- A toy robot's belly needs two small black details that look like screw heads. They do not turn or hold anything.
- Each sits in a flat recess 7.2 mm across and 0.4 mm deep, with a rim flared at 45 degrees. The recess is closed behind.
- A dimple in the middle of the recess is 0.6 mm deep, and 3.8 mm wide at the top.
- Yearly need: 200,000.
- Use: indoors, by children from three years. It must not come off at 70 N of pull, as it is small enough to swallow.

Because a loose button could be swallowed, the bond decides the back: it stays flat and whole. A disc of 7 mm has 38 - 11 = 27 mm² on the seat outside the dimple. At 70 N the glue carries 2.6 MPa, which needs a proper solvent bond between ABS and ABS and should be tested on samples.

The piece is moulded in black ABS, with its gate on the hidden back over the dimple.

To read as a screw head it has a low shoulder 1.1 mm high and a raised centre that reaches 1.7 mm. A slot 0.8 mm wide crosses the centre. Its floor lies at 1.2 mm, just above the shoulder, so it runs out openly at both ends and the mould needs only a plain blade. The outer edges are rounded by 0.3 mm.

The model, in build123d:

```python
"""Small belly button."""

import math
from build123d import *

SMALL_BUTTON = (25.2, 97, 7)
REAR = 1


def sin(degrees):
    return math.sin(math.radians(degrees))


def cos(degrees):
    return math.cos(math.radians(degrees))


def clockwise(points):
    return sum(a[0] * b[1] - b[0] * a[1] for a, b in zip(points, [*points[1:], points[0]])) < 0


def outline(points, radius=0):
    """A face on XY. Corners are rounded by their third number, or else by radius."""
    points, corners = points[::-1] if clockwise(points) else points, []
    for k, p in enumerate(points):
        here, r = Vector(*p[:2]), p[2] if len(p) > 2 else radius
        u, v = (Vector(*q[:2]) - here for q in (points[k - 1], points[(k + 1) % len(points)]))
        half = u.get_angle(v) / 2
        reach = min(r * cos(half) / sin(half), 0.49 * u.length, 0.49 * v.length)
        u, v = u.normalized(), v.normalized()
        corners.append((here + u * reach, here + (u + v).normalized() * (reach * (1 - sin(half)) / cos(half)), here + v * reach) if reach > 0.01 else (here,))
    edges = []
    for this, following in zip(corners, corners[1:] + corners[:1]):
        edges += [Edge.make_three_point_arc(*this)] if len(this) > 1 else []
        edges.append(Edge.make_line(this[-1], following[0]))
    return Face(Wire(edges))


def spun(points, radius=0, arc=360, side=REAR):
    """An outline (r, z) revolved about Z; half a turn lies on that side of y = 0."""
    return Solid.revolve(outline(points, radius).moved(Plane.XZ.location), arc, Axis.Z).rotate(Axis.Z, 0 if side == REAR else 180)


r = SMALL_BUTTON[2] / 2
with BuildPart() as button:
    add(spun(((0, 0), (r, 0), (r - 0.1, 1.1, 0.3), (r - 0.8, 1.1), (r - 1, 1.6, 0.3), (0, 1.7))))
    with Locations(Location((0, 0, 1.7), 50)):
        Box(2 * r - 1.4, 0.8, 1, mode=Mode.SUBTRACT)

result = button.part
```
